- Connects the feeder's earth wire, 4 AWG copper (21 mm²), to the steel box of a 225 A panelboard.
- It sits on the box's bare galvanised back, on an M6 stud that rises 14.5 mm. The stud's axis is the datum.
- A toothed washer 0.7 mm thick and a nut 5.2 mm high, 11.5 mm across corners, hold it.
- The wire arrives parallel to the back, from the left.
- Two round pips on the back, 5 mm across and 0.9 mm high, stand 23 mm left of the datum, 12.25 mm above and below it. They are there to stop the lug from turning.
- The bottom wall's flange begins 20 mm below the datum.
- It carries current only in a fault: 10 kA until the upstream breaker opens.
- Indoors; 12,000 a year.

One wire has to be clamped hard and joined to bare steel, without the lug swinging on its single stud.

An L-shaped aluminium extrusion gives tang and clamp block in one section. Slices 19 mm wide are sawn off, bored, tapped and tinned, since the lug touches both copper and zinc.

- **Tang:** 5 mm thick with a 6.4 mm hole. Beside the hole (19 − 6.4) × 5 = 63 mm² remains, three times the wire's section. Tang, washer and nut take 10.9 of the stud's 14.5 mm.
- **Block:** it starts 10 mm from the stud, so the nut's corners pass 4.2 mm clear.
- **Sides:** they are flat down to the sole and stand 0.25 mm from each pip, which stops rotation as the wire is tightened.
- **Wire bore:** 10 mm, under an M10 screw. The screw is as wide as the bore, so the wire can't escape beside it. Above the bore 6.5 mm of metal holds four turns of thread.

The part in OpenSCAD (millimetres):

```openscad
// Ground lug. For the feeder's earth wire, 4 AWG at 225 A; its tang is a lug M6.
// The origin is on the stud's axis, at the box's back. Drawn a quarter turn from its place:
// -Y here is left in the cabinet, +X is down, and Z rises from the back.

$fn = 96;

ground_lug_width = 19;
ground_lug_height = 22;
ground_lug_tang = 5;
ground_lug_heel = 9;
ground_lug_face = -10;
ground_lug_mouth = -28;
ground_lug_bore = 10;
ground_lug_bore_height = 10.5;
ground_lug_deep = 14.5;
ground_lug_screw_d = 10;
ground_lug_screw_y = (ground_lug_face + ground_lug_mouth) / 2;
lug_corner = 1;
lug_hole = 6.4;
eps = 0.01;

// Rounds the outer corners, then the inner ones.
module round_corners(radius) {
    offset(r = -radius) offset(delta = radius)
        offset(r = radius) offset(delta = -radius)
            children();
}

module lug_section(heel, face, mouth, tang, height) {
    round_corners(lug_corner)
        polygon([
            [heel, 0], [heel, tang], [face, tang],
            [face, height], [mouth, height], [mouth, 0]
        ]);
}

difference() {
    rotate([90, 0, 90])
        linear_extrude(ground_lug_width, center = true)
            lug_section(ground_lug_heel, ground_lug_face, ground_lug_mouth,
                        ground_lug_tang, ground_lug_height);

    // Tang hole
    translate([0, 0, -eps])
        cylinder(d = lug_hole, h = ground_lug_tang + 2 * eps);

    // Wire bore, which also clips the fillet at the foot of the face
    translate([0, ground_lug_heel, ground_lug_bore_height])
        rotate([90, 0, 0])
            cylinder(d = ground_lug_bore, h = ground_lug_heel - ground_lug_mouth + eps);

    // Clamping screw
    translate([0, ground_lug_screw_y, ground_lug_height - ground_lug_deep])
        cylinder(d = ground_lug_screw_d, h = ground_lug_deep + eps);
}
```
